- Brings the light of a status lamp on a circuit board to the outside of a prosthetic hand, where the wearer sees it between three push buttons.
- Board face to the inside of the cover: 4.9 mm. The cover is 2 mm thick and has a 3.6 mm hole over the lamp.
- The lamp and its solder need the first 2 mm above the board.
- The nearest button has a flange of 4.9 mm radius, centred 7.7 mm from the lamp.
- Fingers brush over it and may press on it; it must not be pushed in onto the lamp.
- 40 a year, for indoor use.

It has to pass light, which rules out the opaque filament of the cover. At 40 a year a clear tinted resin print is enough.

The guide is a stepped round plug, 4.2 mm long. Its 3.5 mm stem fills the cover's hole with 0.05 mm of play all round and stands 0.4 mm proud, with a 0.6 mm round on the rim so that nothing catches.

Below the cover it widens to 4.8 mm for 1.8 mm of its length. This foot gathers light from the lamp, and its 0.65 mm shoulder sets the depth when the guide is pushed in from inside. It passes the button's flange by 0.4 mm. The underside lies 3.1 mm above the board, which clears the lamp by 1.1 mm as long as nothing presses on the cover.

The shoulder can't stop an inward push, so the guide is glued into the cover; the stem's wall and the shoulder are the glue faces. But the cover bends and takes the guide along. It is of ABS and screwed down only round its edge; as a flat panel 62 mm square and 2 mm thick, with a modulus of 2000 MPa, it gives 0.014 mm per newton with clamped edges and 0.029 mm with edges that only rest. The three button holes, 8.9 mm wide, take more than half of the ring round the lamp, so the cover is reckoned twice as soft as that. A foot 2.8 mm long would leave only 0.1 mm over the lamp, which a press of 2 to 4 N uses up. So the foot is 1.8 mm long, and its 1.1 mm over the lamp is enough for 18 N even with resting edges. It prints standing on its wide end.

The model, in CadQuery:

```python
"""Light guide. z = 0 lies 2.1 mm above the board's face, and z runs outward through the cover. The underside is at z = 1."""

import cadquery as cq

LIGHT_D = 3.5

# the underside stays 1.1 mm off the lamp, for the cover bends under a finger
result = (
    cq.Workplane("XY", origin=(0, 0, 1))
    .circle(2.4)
    .extrude(2.8 - 1)
    .faces(">Z")
    .workplane()
    .circle(LIGHT_D / 2)
    .extrude(5.2 - 2.8)
    .faces(">Z")
    .edges()
    .fillet(0.6)
)
```
